- Job: roof of the battery bay in a small quadcopter, and carrier of its flight board. Datum: top face of the cell, centred on it; y runs aft, z up, mm.
- Cell: 42 long (y), 25 wide, 8 thick. Foam below pushes it up with about 4 N. It must not slide fore and aft.
- Body shell: four bosses, tops at z 0, at (±17.2, -20.5) and (±17.2, 22.5), for 1.4 screws. Ledges at x ±14.1 to ±16.1, z -9.2.
- Flight board: underside z 4.2, on four rubber grommets at (±12.5, -16.5) and (±12.5, 26.5); bore 2.7, 0.9 thick below the board and 1.7 above its underside. Its screws are 1.4 x 4, with a 4 mm flange under the head.
- Battery leads: two, 1.4 across, 3 apart, come down at y 26.5. A pull on them must not reach the board.
- Every gram counts. Yearly need: 100,000.

The cell's push has to reach four screws that stand beyond its sides. I run a bar across each end of the cell, from screw to screw. Taken all at mid-span, 2 N on a 34.4 mm bar gives 17 N mm. A bare strip, 4.4 x 0.8 mm, would see 37 MPa, more than polypropylene stands. A rib 2.2 mm high on top brings it to about 11 MPa, and a spine joins the two bars.

Polypropylene is lighter than ABS, and windows in the deck save more. The piece is moulded, parted at the deck's underside.

Four 2.6 mm posts pass through the grommets and stop 0.25 mm short of their tops, so a screw squeezes the rubber by a set amount. Beside each post a leg stands on the shell's ledge. Fences, 6 mm deep, keep the cell in place lengthwise. The leads snap into two keyholes in a tongue at the rear. These are 1.2 mm across, so that each pinches its lead by 0.2 mm: in a hole of the leads' own 1.4 mm, a lead would slide through and pull on the board. Their mouths are 1.0 mm wide: the copper inside is up to 0.8 mm across, and a tighter mouth would cut the silicone round it. A pull on the leads in the first trays must show that the pinch holds.

The part in CadQuery (millimetres):

```python
"""Battery tray."""

import math
import cadquery as cq

SIDES = (1, -1)
WALL = 0.8
PP_WALL = 0.72
DRAFT = 0.75
PLAY = 0.1
PILOT = 1.1
CLEAR = 1.7
BOSS = 3.0
BELLY = 19.5
FLOOR = WALL - BELLY
CELL_L, CELL_W, CELL_T, CELL_PLAY = 42, 25, 8, 0.5  # pouch 802540
PAD_FITTED = 2
DOOR_W = 30.2
CELL_Z = FLOOR + PAD_FITTED
DECK_Z = CELL_Z + CELL_T
TRAY_SCREW_X, TRAY_BARS_Y = 17.2, (-20.5, 22.5)  # a bar crosses each end of the cell, with a screw at each side
TRAY_RIB_L, TRAY_RIB_H = 31, 2.2
TRAY_SCREWS = [(side * TRAY_SCREW_X, y) for y in TRAY_BARS_Y for side in SIDES]
BATTERY_WIRE = 1.4
WIRE_PINCH = 0.2  # a keyhole is so much smaller than its lead
PIGTAIL_Y = 26.5
PIGTAIL_PITCH = 3
BOARD_T = 0.8
BOARD_Y = 5
BOARD_Z = -4.5
BOARD_HOLES = [(sx * 12.5, sy * 21.5) for sy in SIDES for sx in SIDES]
GROMMET_BORE = 2.7
GROMMET_LIP = 0.9
GROMMET_SQUEEZE = 0.25


def tan(degrees):
    return math.tan(math.radians(degrees))


def pin(at, d, root, tip, taper=DRAFT):
    """A round boss that rises along z, d across at its tip and wider toward its root."""
    height = tip - root
    return cq.Workplane(obj=cq.Solid.makeCone(d / 2 + height * tan(taper), d / 2, height, cq.Vector(*at, root)))


def rib(at, size, root, tip):
    """A rib along z, of that size (x, y) at its tip and wider toward its root."""
    more = 2 * abs(tip - root) * tan(DRAFT)
    return (
        cq.Workplane("XY", origin=(*at, root))
        .rect(size[0] + more, size[1] + more)
        .extrude(tip - root, taper=DRAFT)
    )


BAY_W, BAY_L = CELL_W + 2 * CELL_PLAY, CELL_L + 2 * CELL_PLAY
TRAY_POSTS = [(x, BOARD_Y + y) for x, y in BOARD_HOLES]
BOARD_SCREW_Z = BOARD_T + GROMMET_LIP - GROMMET_SQUEEZE  # above the board's underside
TRAY_LEG_X, TRAY_LEG_L = DOOR_W / 2 - 0.4, 3.6


def make_battery_tray():
    """z = 0 is the deck's underside."""
    fence, post = PP_WALL + 2 * CELL_T * tan(DRAFT), BOARD_Z - GROMMET_LIP - DECK_Z
    post_top = BOARD_SCREW_Z + BOARD_Z - DECK_Z

    windows = (
        cq.Workplane()
        .rarray(BAY_W / 2 - 1, BAY_L / 3 - 0.5, 2, 3)
        .rect(BAY_W / 2 - 3.2, BAY_L / 3 - 2.8)
        .extrude(WALL)
        .edges("|Z")
        .fillet(1.5)
    )
    tray = cq.Workplane().rect(BAY_W + 2 * fence, BAY_L + 2 * fence).extrude(WALL).cut(windows)

    post_pads = (
        cq.Workplane()
        .pushPoints([(x, y - math.copysign(2, y)) for x, y in TRAY_POSTS])
        .slot2D(4 + BOSS + 1.4, BOSS + 1.4, 90)
        .extrude(WALL)
    )
    leg_pads = (
        cq.Workplane()
        .pushPoints([(math.copysign(TRAY_LEG_X + fence / 2 - 1.5, x), y) for x, y in TRAY_POSTS])
        .rect(3, TRAY_LEG_L + 0.3)
        .extrude(WALL)
    )
    # two bars, whose ends are the ears
    bars = (
        cq.Workplane()
        .pushPoints([(0, y) for y in TRAY_BARS_Y])
        .slot2D(2 * TRAY_SCREW_X + BOSS + 1.4, BOSS + 1.4)
        .extrude(WALL)
    )
    screw_holes = cq.Workplane().pushPoints(TRAY_SCREWS).circle(CLEAR / 2).extrude(WALL)
    tray = tray.union(post_pads).union(leg_pads).union(bars).cut(screw_holes)

    # a tongue with two keyholes pinches the battery leads, so that a pull doesn't reach the board
    tongue = (
        cq.Workplane(origin=(0, PIGTAIL_Y - 1.5, 0))
        .rect(2 * PIGTAIL_PITCH + 1.4, 7)
        .extrude(WALL)
        .edges("|Z")
        .fillet(1)
    )
    leads = [(side * PIGTAIL_PITCH / 2, PIGTAIL_Y) for side in SIDES]
    keyholes = cq.Workplane().pushPoints(leads).circle((BATTERY_WIRE - WIRE_PINCH) / 2).extrude(WALL)
    slits = (
        cq.Workplane()
        .pushPoints([(x, y + 1.5) for x, y in leads])
        .rect(BATTERY_WIRE - 0.4, 3)
        .extrude(WALL)
    )
    tray = tray.union(tongue).cut(keyholes).cut(slits)

    for y in TRAY_BARS_Y:  # a rib on each bar and a spine between them carry the cell's push to the screws
        tray = tray.union(rib((0, y), (TRAY_RIB_L, PP_WALL), WALL, WALL + TRAY_RIB_H))
    spine = (PP_WALL, TRAY_BARS_Y[1] - TRAY_BARS_Y[0])
    tray = tray.union(rib((0, sum(TRAY_BARS_Y) / 2), spine, WALL, WALL + TRAY_RIB_H))
    for x, y in TRAY_POSTS:  # a leg stands on the shell's ledge beside each of the board's posts
        leg = rib((math.copysign(TRAY_LEG_X, x), y), (PP_WALL, TRAY_LEG_L), 0, FLOOR + WALL - DECK_Z)
        tray = tray.union(leg)
    for side in SIDES:  # fences before and behind the cell
        for end in SIDES:
            at = (side * (BAY_W / 2 - 4), end * (BAY_L + fence) / 2)
            tray = tray.union(rib(at, (4, PP_WALL), 0, 2 - CELL_T))
    for at in TRAY_POSTS:  # the screw seats on the post, which passes through the grommet; the grommet stands on its ribs
        tray = tray.union(pin(at, GROMMET_BORE - PLAY, WALL, post_top, taper=0.55))
        for size in ((BOSS + 1.2, PP_WALL), (PP_WALL, BOSS + 1.2)):
            tray = tray.union(rib(at, size, WALL, post))
    pilots = (
        cq.Workplane(origin=(0, 0, WALL))
        .pushPoints(TRAY_POSTS)
        .circle(PILOT / 2)
        .extrude(post_top - WALL)
    )
    return tray.cut(pilots)


result = make_battery_tray()
```
